Each of three drives on a submersible robot needs a housing, 60 a year, for an oil-bathed worm gear that gives up to 120 N m and works 10 m down in fresh water. From the wheel's axis, the upright worm stands 72 mm to the rear and is 36 mm over its tips; the wheel is 119 mm across, and covers with 122 mm spigots and four M6 screws on a 136 mm circle close both sides, 38 mm from its middle. The worm shaft runs in a 42 mm bearing between 54 and 66 mm above that axis and a 35 mm one between 41 and 52 mm below, which is pressed on from below; a motor base with four M5 screws on a 54 mm circle seats 74 mm above, a 56 mm foot cap with four M5 screws on a 46 mm circle closes the bottom, and the shaft is later pressed out upward.

This box has to keep two crossed axes true and hold oil in and water out. A casting would need a pattern and might leak through its pores, so at 60 a year I mill it from 6061 block and anodise it.

A 74 mm radius round the 122 mm cavity leaves a 13 mm wall for the M6 threads, and the block runs 112 mm back round the worm. The wheel has 1.5 mm of room and the worm 1 mm in its 38 mm bore. Both bearing seats are bored on that same axis.

A circlip groove above the lower bearing stops it from following the shaft up into the wheel's teeth. The foot cap lies in a recess. On top, an O-ring groove of 67 mm mean diameter surrounds the motor base's screws, so pond water can't reach them. An M10 × 1 hole 30 mm above the wheel's axis fills the box and sets the oil level. A pocket in one face takes out about 80 g.

The model, in build123d:

```python
"""Gear housing. z is the axis of the output shaft; the worm stands along y."""

import math
from build123d import *

def toward(angle):
    return Vector(math.cos(math.radians(angle)), math.sin(math.radians(angle)))


COARSE = {3: 0.5, 4: 0.7, 5: 0.8, 6: 1, 8: 1.25, 10: 1.5, 12: 1.75}  # ISO 261 pitches
LEAD_IN = 1
MODULE = 2
WORM_D = 32
WHEEL_TEETH = 56
WORM_X = -(WORM_D + MODULE * WHEEL_TEETH) / 2
HOUSING_R, HOUSING_HALF, HOUSING_REAR, HOUSING_FLOOR, HOUSING_CORNER = 74, 38, -112, -64, 30
CAVITY_D, WORM_ROOM_D, COVER_PCD, COVER_THREAD, BASE_PCD = 122, 38, 136, 14, 54
B6202 = (15, 35, 11)
B6004 = (20, 42, 12)
TOP_BEARING_Z = 54
FOOT_CAP_D = 56
FOOT_CAP_Z = -58
FOOT_PCD = 46
CAP_SCREW_THREAD = 10
FOOT_BORE_TOP, FOOT_CLIP_Z = -34, -40.5  # a circlip keeps the lower bearing off the wheel's teeth when the worm shaft is pressed out
HOUSING_POCKET_AT, HOUSING_POCKET = (-93, 9), (26, 94, 13)  # in the face at z = -HOUSING_HALF
PLUG_M, PLUG_THREAD, OIL_LEVEL = 10, 12, 30  # the hole of a DIN 908 plug, M10 x 1, fills the housing to this height and takes the leak test's air; the drain plug sits in the foot cap
FACE_RING_D = 67
FACE_GROOVE_W = 3
FACE_GROOVE_DEPTH = 1.5


def circle_of(pcd, count=4, first=45):
    return [toward(first + 360 * k / count) * pcd / 2 for k in range(count)]


def outline(corners):
    """A closed sketch through corners (x, y, radius)."""
    with BuildSketch(mode=Mode.PRIVATE) as sketch:
        area = sum(a[0] * b[1] - a[1] * b[0] for a, b in zip(corners, [*corners[1:], corners[0]]))
        Polygon(*[c[:2] for c in corners[::1 if area > 0 else -1]], align=None)
        for x, y, radius in corners:
            if radius:
                fillet(sketch.vertices().sort_by_distance((x, y, 0))[0], radius)
    return sketch.sketch


def chamfered(profile):
    """The (radius, z) points of a turned profile given as (diameter, z) or (diameter, z, chamfer)."""
    points, out = [Vector(p[0] / 2, p[1]) for p in profile], []
    for k, p in enumerate(points):
        size = profile[k][2] if len(profile[k]) > 2 else 0
        out += [p + (points[(k + side) % len(points)] - p).normalized() * size for side in (-1, 1)] if size else [p]
    return [(p.X, p.Y) for p in out]


def half_section(profile):
    return Plane.XZ * outline([(*p, 0) for p in chamfered(profile)])


def ring(outside, bore, z0, z1):
    return [(bore, z0), (outside, z0), (outside, z1), (bore, z1)]


def tapped(size, depth, pitch=None):
    """A blind tapped hole down from z = 0, with its tap drill three pitches deeper."""
    pitch = pitch or COARSE[size]
    core, end = size - pitch, depth + 3 * pitch
    with BuildPart(mode=Mode.PRIVATE) as hole:
        revolve(half_section([(0, 1), (size, 1), (size, -depth), (core, -depth), (core, -end), (0, -end - 0.18 * core)]), Axis.Z)
    return hole.part


FLIP = Rot(180, 0, 0)


def revolved(profile):
    with BuildPart() as part:
        revolve(half_section(profile), Axis.Z)
    return part.part


BORE_CLIPS = {35: (37, 1.5), 40: (42.5, 1.75)}  # DIN 472: groove and thickness


def circlip_groove(bore, z, way):
    groove, wide = BORE_CLIPS[bore][0], BORE_CLIPS[bore][1] + 0.1
    return [(bore, z), (groove, z), (groove, z + wide * way), (bore, z + wide * way)]


WORM_BORES = [(0, HOUSING_R), (B6004[1] + 2 * LEAD_IN, HOUSING_R), (B6004[1], HOUSING_R - LEAD_IN), (B6004[1], TOP_BEARING_Z - 1), (WORM_ROOM_D, TOP_BEARING_Z - 1), (WORM_ROOM_D, FOOT_BORE_TOP),
              (B6202[1], FOOT_BORE_TOP), *circlip_groove(B6202[1], FOOT_CLIP_Z, 1)[::-1], (B6202[1], FOOT_CAP_Z + LEAD_IN), (B6202[1] + 2 * LEAD_IN, FOOT_CAP_Z),
              (FOOT_CAP_D + 1, FOOT_CAP_Z), (FOOT_CAP_D + 1, HOUSING_FLOOR - 1), (0, HOUSING_FLOOR - 1)]
WORM_AXIS = Location((WORM_X, 0, 0), (-90, 0, 0))  # in the gear housing
FILLER = Location((HOUSING_REAR, OIL_LEVEL, 0), (0, -90, 0))
HOUSING_OUTLINE = [(HOUSING_REAR, HOUSING_R, 4), (HOUSING_REAR, HOUSING_FLOOR, HOUSING_CORNER), (0, HOUSING_FLOOR, 0), (0, HOUSING_R, 0)]


def housing_pocket(inset=0):
    with BuildSketch(mode=Mode.PRIVATE) as pocket:
        with Locations(HOUSING_POCKET_AT):
            RectangleRounded(*[size - 2 * inset for size in HOUSING_POCKET[:2]], max(HOUSING_POCKET[0] / 2 - 1 - inset, 0.2))
    return pocket.sketch


with BuildPart() as housing:
    with BuildSketch():
        add(outline(HOUSING_OUTLINE))
        Circle(HOUSING_R)
        fillet([v for v in vertices() if abs(v.Y - HOUSING_FLOOR) < 0.01 and v.X > -HOUSING_R], 20)
        Circle(CAVITY_D / 2, mode=Mode.SUBTRACT)
    extrude(amount=HOUSING_HALF, both=True)
    chamfer([e for e in edges().filter_by(GeomType.CIRCLE) if abs(e.radius - CAVITY_D / 2) < 0.01], LEAD_IN)
    with BuildSketch(Plane.XY.offset(-HOUSING_HALF)):
        add(housing_pocket())
    extrude(amount=HOUSING_POCKET[2], mode=Mode.SUBTRACT)
    with Locations(WORM_AXIS):
        add(revolved(WORM_BORES), mode=Mode.SUBTRACT)
    with Locations(WORM_AXIS * Pos(0, 0, HOUSING_R)):
        add(revolved(ring(FACE_RING_D + FACE_GROOVE_W, FACE_RING_D - FACE_GROOVE_W, -FACE_GROOVE_DEPTH, 0)), mode=Mode.SUBTRACT)
        with Locations(*circle_of(BASE_PCD)):
            add(tapped(5, CAP_SCREW_THREAD), mode=Mode.SUBTRACT)
    with Locations(WORM_AXIS * Pos(0, 0, FOOT_CAP_Z) * FLIP):
        with Locations(*circle_of(FOOT_PCD)):
            add(tapped(5, CAP_SCREW_THREAD + 2), mode=Mode.SUBTRACT)
    with Locations(Pos(0, 0, HOUSING_HALF), FLIP * Pos(0, 0, HOUSING_HALF)):
        with Locations(*circle_of(COVER_PCD)):
            add(tapped(6, COVER_THREAD), mode=Mode.SUBTRACT)
    with Locations(FILLER):
        CounterBoreHole((PLUG_M - 1) / 2, PLUG_M / 2, PLUG_THREAD, WORM_X - HOUSING_REAR)

result = housing.part
```
